Two cables leave a motor's top through this cover, which also has to stop a tug from reaching the plugs inside. Take the flat seat and the middle of the cover's front edge as datum.

- The seat spans two castings. Four M2.5 by 8 pan-head screws, 5 mm heads, at 13.3 mm each side, 7 and 23 mm back.
- An opening in the seat, 19 mm wide, from 15.8 to 26.8 mm back, brings up ten loose wires.
- The cables, 6.4 mm each, leave forward, 4 mm each side of the middle and 4.5 mm above the seat.
- They share a rubber grommet, 9 mm long, 16.2 wide and 9.2 high, with a round-shouldered top. Its collar, 17 wide and 11.5 high, lies 2.3 to 4.5 mm back. The rubber should be squeezed by 0.5 mm.
- Height limit 22 mm; dust must stay out.
- 20,000 a year, at about 90 °C.

PA6-GF30 loses about half its dry stiffness by 90 °C, but the 4 GPa or so that remains is about a thousand times the rubber's, so the hood still squeezes the grommet. Moulding forms the walls, ribs and screw pockets in one shot.

The hood is 35 mm wide, 31 long and 14.5 high, with 2 mm walls and 1° of draft. That covers the opening and leaves room above it for the wires to turn forward.

The outlet is 8.7 mm high, 0.5 less than the rubber, so tightening the screws clamps the cables. Two ribs inside, 5.4 and 8.4 mm back, press on the grommet too. Its collar is caught between the front wall and the first rib, so a pull or a push stops there.

The screws stand in pockets open to the sides, on floors 4.4 mm thick. An 8 mm screw then reaches 3.6 mm into the casting, and its head stays within the outline.

The part in build123d (millimetres):

```python
"""Large hood."""

import functools
import math
from build123d import *

HOOD_W, HOOD_L, HOOD_H, HOOD_SKIRT, HOOD_TOP_W, HOOD_TOP_L = 35, 31, 14.5, 4.5, 24, 26.5
HOOD_SCREW_X, HOOD_SCREW_AT, HOOD_POCKET = 13.3, (7, 23), 5.8
HOOD_WALL, HOOD_FLOOR, HOOD_DRAFT, HOOD_EDGE = 2, 4.4, 1, 0.5
HOOD_ROOM_W = 18
POCKET_WALL = 1.3
OUTLET_W, OUTLET_H, OUTLET_R = 16.2, 8.7, 3.5
CLAMP_RIB = 1.2
HOOD_RIBS = (5.4, 8.4)


def tan(degrees):
    return math.tan(math.radians(degrees))


def circles(z, points, d):
    with BuildSketch(Plane.XY.offset(z)) as shape:
        with Locations(*points):
            Circle(d / 2)
    return shape.sketch


def hood_shape(width, length, height, skirt, top_width, top_length, front=0):
    """An upright skirt, then sides and back that slope in to a flat top."""
    lean = tan(HOOD_DRAFT)
    with BuildPart() as shape:
        with BuildSketch(Plane.XZ):
            Polygon((width / 2, 0), (width / 2 - skirt * lean, skirt), (top_width / 2, height), (-top_width / 2, height), (skirt * lean - width / 2, skirt), (-width / 2, 0), align=None)
        extrude(amount=HOOD_L + 1)
        with BuildSketch(Plane.YZ):
            Polygon((-front, 0), (-front - height * lean, height), (-top_length, height), (skirt * lean - length, skirt), (-length, 0), align=None)
        extrude(amount=width, both=True, mode=Mode.INTERSECT)
    return shape.part


@functools.cache
def hood_body(*sizes):
    with BuildPart() as body:
        add(hood_shape(*sizes))
        fillet(body.edges().filter_by(lambda e: e.center().Z > 0.1), HOOD_EDGE)
    return body.part


LARGE_HOOD = (HOOD_W, HOOD_L, HOOD_H, HOOD_SKIRT, HOOD_TOP_W, HOOD_TOP_L)
HOOD_SCREWS = [(x, -y) for y in HOOD_SCREW_AT for x in (-HOOD_SCREW_X, HOOD_SCREW_X)]


def arch(y, width, height, radius):
    """An outlet's section at y: open at the seat, round at the top, with draft."""
    lean = height * tan(HOOD_DRAFT)
    with BuildSketch(Plane.XZ.offset(-y)) as shape:
        Polygon((width / 2 + lean, 0), (width / 2, height), (-width / 2, height), (-width / 2 - lean, 0), align=None)
        fillet(shape.vertices().group_by(Axis.Y)[-1], radius)
    return shape.sketch


def hood(sizes, room_width, pillars, pillar_length, screws, pocket, hole, outlet, ribs):
    width, length, height, skirt, top_width, top_length = sizes
    with BuildPart() as room:
        add(hood_shape(width - 2 * HOOD_WALL, length - HOOD_WALL, height - HOOD_WALL, skirt - 0.5, top_width - 2.4, top_length - 1.3, HOOD_WALL))
        fillet(room.edges().filter_by(lambda e: e.center().Z > 0.1), HOOD_EDGE)
        with BuildSketch():  # pillars for the screws
            with Locations(*((side * (room_width + width) / 2, -at) for side in (-1, 1) for at in pillars)):
                Rectangle(width, pillar_length)
        extrude(amount=height, taper=-HOOD_DRAFT, mode=Mode.SUBTRACT)
        with BuildSketch():
            with Locations(*((0, -at) for at in ribs)):
                Rectangle(width, CLAMP_RIB)
        extrude(amount=height, taper=-HOOD_DRAFT, mode=Mode.SUBTRACT)
    with BuildPart() as shell:
        add(hood_body(*sizes))
        add(room.part, mode=Mode.SUBTRACT)
        extrude(arch(0, *outlet), ribs[-1] + CLAMP_RIB, mode=Mode.SUBTRACT)
        with BuildSketch(Plane.XY.offset(height)):
            with Locations(*((x + math.copysign(pocket / 2, x), y) for x, y in screws)):
                SlotCenterToCenter(pocket, pocket)
        extrude(amount=HOOD_FLOOR - height, taper=HOOD_DRAFT, mode=Mode.SUBTRACT)
        extrude(circles(HOOD_FLOOR, screws, hole), -HOOD_FLOOR, taper=HOOD_DRAFT, mode=Mode.SUBTRACT)
    return shell.part


front, back = HOOD_SCREW_AT
reach = HOOD_POCKET / 2 + POCKET_WALL

result = hood(LARGE_HOOD, HOOD_ROOM_W, (front - reach, back + reach), 4 * reach, HOOD_SCREWS, HOOD_POCKET, 2.9, (OUTLET_W, OUTLET_H, OUTLET_R), HOOD_RIBS)
```
